Each arm of a spraying drone leaves the electronics bay through a notch in the canopy. Spray, dust and wash water must stay out there.

Measured from the arm tube's axis:
- The tube is 40 mm in diameter and doesn't move.
- The canopy wall is 2 mm thick and leans inward by 3° toward its top. Its notch is 50 mm wide with a round top of 25 mm radius, and its straight sides are open at the bottom.
- The floor plate's top face is 24 mm below the axis. The plate reaches out under the notch and closes it from below, but for 1 mm at each side.
- The canopy is lifted straight up for service and must come away without disturbing this part.
- It meets fertiliser, pesticide and sunlight.
- 800 a year, fitted by hand.

The gap has three different edges: a round tube, an arched notch and a flat floor. One EPDM moulding can press on all of them, and EPDM stands up to weather and water-based sprays. At 800 a year a simple mould pays.

The bore is 38.4 mm, so it stretches onto the 40 mm tube and stays there when the canopy lifts. Behind the flange a 5 mm long neck fills the notch; the leaning wall takes up 4.6 mm of that length between floor and arch top. It is round above and square below, with 25.7 mm half-width against the notch's 25 and a flat 24.7 mm below the axis against the floor's 24. That is 0.7 mm of overlap on every side. Stretching the bore onto the tube pushes the neck out by about as much again, so the rubber is squeezed by about 1.4 mm, roughly a quarter of its thickness. The neck also bridges the 1 mm left open at each side of the plate.

Outside, a 62 mm flange overlaps the notch by 6 mm round the arch, and its outer edge slopes off. It only sheds spray, as the wall leans away from it. Down the straight sides the overlap shrinks and ends 18 mm below the axis; the notch's two floor corners lie 3.7 mm outside the flange, and there the neck alone keeps water out. From the plane between flange and neck, neither side widens again, so the part leaves a two-part mould without undercuts.

The model, in OpenSCAD:

```openscad
// Root seal. z runs outward along the arm tube's axis from the plane between neck and flange; x points down to the floor plate.

$fn = 96;
eps = 0.01;

ROOT_H = 24;
NOTCH_W = 50;
SEAL_D = 62;
SEAL_BORE = 38.4;
SEAL_T = 6;
SEAL_NECK = 5;
SEAL_SQUEEZE = 0.7;

r = SEAL_BORE / 2;
neck = NOTCH_W / 2 + SEAL_SQUEEZE;
foot = ROOT_H + SEAL_SQUEEZE;

module flange() {
    rotate_extrude()
        polygon([
            [0, 0],
            [SEAL_D / 2, 0],
            [SEAL_D / 2, SEAL_T - 3],
            [NOTCH_W / 2, SEAL_T],
            [0, SEAL_T]
        ]);
}

module neck_outline() {
    difference() {
        union() {
            circle(neck);
            translate([0, -neck])
                square([foot, 2 * neck]);
        }
        translate([foot, -neck - eps])
            square([neck, 2 * (neck + eps)]);
    }
}

// Squeezed between arm tube, canopy and floor plate; it keeps out spray
module seal() {
    difference() {
        union() {
            flange();
            translate([0, 0, -SEAL_NECK])
                linear_extrude(SEAL_NECK)
                    neck_outline();
        }
        translate([0, 0, -SEAL_NECK - eps])
            cylinder(r = r, h = SEAL_NECK + SEAL_T + 2 * eps);
    }
}

seal();
```
